Mounting plate for the electrics in the lower bay of an inspection machine, reached from the rear. One per machine, 150 a year.

Datum: middle of the plate's lower edge on its rear face, u across, v up.
- It stands between floor and frame brace, 447 mm apart; 800 mm is free across. M5 screws hold it above and below at u = -300, 0 and 300, 20 mm in front of the rear face.
- M4 fixings: drives and controller at u = 340, 270, 200 and 130, v = 236 and 424; stepper drivers at u = 74, 30 and -14, v = 263 and 397; filter at u = 300, v = 51 and 169; top-hat rail at u = -335, -165, 5 and 175, v = 110.
- I/O board: M3 at u = -228, -138 and -48, v = 285 and 375.
- M5 earth point at (-330, 200).
- A cable bundle passes forward round (-290, 330), in a 90 x 110 mm grommet.

The units weigh 10 kg together. Metal cases without an earth wire of their own must be earthed through the plate.

Some cases on this plate are earthed only through it, so I leave it unpainted: 2 mm galvanised DX51D, cut by laser and bent. Bare zinc conducts under every unit and doesn't rust indoors.

It is 780 mm wide, 10 mm clear at each side, and 444 high, 3 mm less than there is between floor and brace. At the full 447 mm paint alone would take up the fit, and a welded frame can be 2 mm out, so the plate might not go in. Slotted shims, pushed in from the rear, fill the gap at the three upper screws. These are M5 x 12: across a gap of 5 mm they still reach 5 mm into the brace. The top and bottom edges are bent forward by 36 mm. These flanges carry the six mounting screws, with 16 mm of sheet beyond each, and they stiffen the plate along its length. The sides stay flat. With 10 kg about 60 mm out from the face, the load is only 6 N m.

Units are changed from the rear, where nobody can hold a nut behind the plate. M4 in 2 mm sheet would have under three turns, so twenty holes take self-clinching nuts, six take M3 standoffs for the I/O board, and one takes a pressed earth stud.

The cable window is 90 x 110 mm with 15 mm corners, so the grommet lies close all round. The flange holes are 6.6 mm for M5, to take up the welded frame's error.

CAD program (FreeCAD, mm):

```python
"""Electrical plate, drawn lying: x is u, y is v, and the rear face is on z = 0. So UP here looks to the machine's rear, and LEFT looks up."""

import FreeCAD as App
import Part
from FreeCAD import Vector

SHEET = 2
LEG = 120
BRACE_H = 60
BRACE_Z = (200, 710)
MIDDLE_X = 1000  # the brace over the electrical plate
UP, LEFT, RIGHT = Vector(0, 0, 1), Vector(0, 1, 0), Vector(0, -1, 0)
CLEARANCE = {3: 3.4, 4: 4.5, 5: 5.5, 6: 6.6, 8: 9}
CLINCH_HOLE = {3: 4.2, 4: 5.4, 5: 6.4}


def pair(half, middle=0):
    return middle - half, middle + half


def row(count, pitch, middle=0):
    return tuple(middle + (k - (count - 1) / 2) * pitch for k in range(count))


def drill(way, points, d, depth):
    """Holes into the face that looks that way."""
    return [Part.makeCylinder(d / 2, depth, Vector(*point), way * -1) for point in points]


def window(centre, width, height, radius, depth):
    """Opening with round corners, cut down from z = 0."""
    opening = Part.makeBox(width, height, depth, Vector(centre[0] - width / 2, centre[1] - height / 2, -depth))
    corners = [e for e in opening.Edges if e.BoundBox.XLength < 0.01 and e.BoundBox.YLength < 0.01]
    return opening.makeFillet(radius, corners)


def rounded_block(width, v, z, radius):
    """A block with its two long upper edges rounded."""
    block = Part.makeBox(width, v[1] - v[0], z[1] - z[0], Vector(-width / 2, v[0], z[0]))
    edges = [e for e in block.Edges if e.BoundBox.XLength > width / 2 and abs(e.CenterOfMass.z - z[1]) < 0.01]
    return block.makeFillet(radius, edges)


CROSS_HOLES = row(3, 300)
PLATE_X = MIDDLE_X + LEG / 2  # back of the electrical plate
PLATE_SCREW_X = PLATE_X - 20
FLOOR_Z = BRACE_Z[0] + BRACE_H / 2
FLOOR_T = 3
PLATE_Z, PLATE_W, PLATE_FLANGE = FLOOR_Z + FLOOR_T, 780, 36
PLATE_GAP = 3  # under the brace, whose weld can be 2 out; shims fill it at the upper screws
PLATE_H = BRACE_Z[1] - BRACE_H / 2 - PLATE_Z - PLATE_GAP
DIN_V = 110
DIN_HOLES = row(4, 170)
DIN_U, UNIT_V = -80, 330
BOXES = {"Servo drive": ((55, 160, 135), (340, 270, 200)), "Motion controller": ((45, 160, 115), (130,)), "Stepper driver": ((34, 106, 76), (74, 30, -14))}  # size, places
FILTER, FILTER_U = (56, 90, 40), 300
IO_HOLES = [(u, v) for u in row(3, 90) for v in pair(45)]
IO_AT = (-138, UNIT_V)
PLATE_WINDOW = ((-290, UNIT_V), 90, 110)
PLUG_H = 8
EARTH_STUD = (-330, 200)


def tab_holes(size):
    return pair(size[1] / 2 + PLUG_H + 6)


UNIT_HOLES = [(u, UNIT_V + v) for size, places in BOXES.values() for u in places for v in tab_holes(size)] + [(FILTER_U, DIN_V + v) for v in tab_holes(FILTER)]
PLATE_NUTS = UNIT_HOLES + [(DIN_U + u, DIN_V) for u in DIN_HOLES]


def make_electrical_plate():
    centre, width, height = PLATE_WINDOW
    outside = rounded_block(PLATE_W, (0, PLATE_H), (-PLATE_FLANGE, 0), 2 * SHEET)
    inside = rounded_block(PLATE_W, (SHEET, PLATE_H - SHEET), (-PLATE_FLANGE, -SHEET), SHEET)
    plate = outside.cut(inside)
    cuts = [window(centre, width, height, 15, SHEET)]
    cuts += drill(UP, [(u, v, 0) for u, v in PLATE_NUTS], CLINCH_HOLE[4], SHEET)
    cuts += drill(UP, [(IO_AT[0] + u, IO_AT[1] + v, 0) for u, v in IO_HOLES], CLINCH_HOLE[3], SHEET)
    cuts += drill(UP, [(EARTH_STUD[0], EARTH_STUD[1], 0)], 5, SHEET)
    cuts += drill(RIGHT, [(u, 0, PLATE_SCREW_X - PLATE_X) for u in CROSS_HOLES], CLEARANCE[6], SHEET)
    cuts += drill(LEFT, [(u, PLATE_H, PLATE_SCREW_X - PLATE_X) for u in CROSS_HOLES], CLEARANCE[6], SHEET)
    return plate.cut(cuts)


result = make_electrical_plate()
Part.show(result)
```
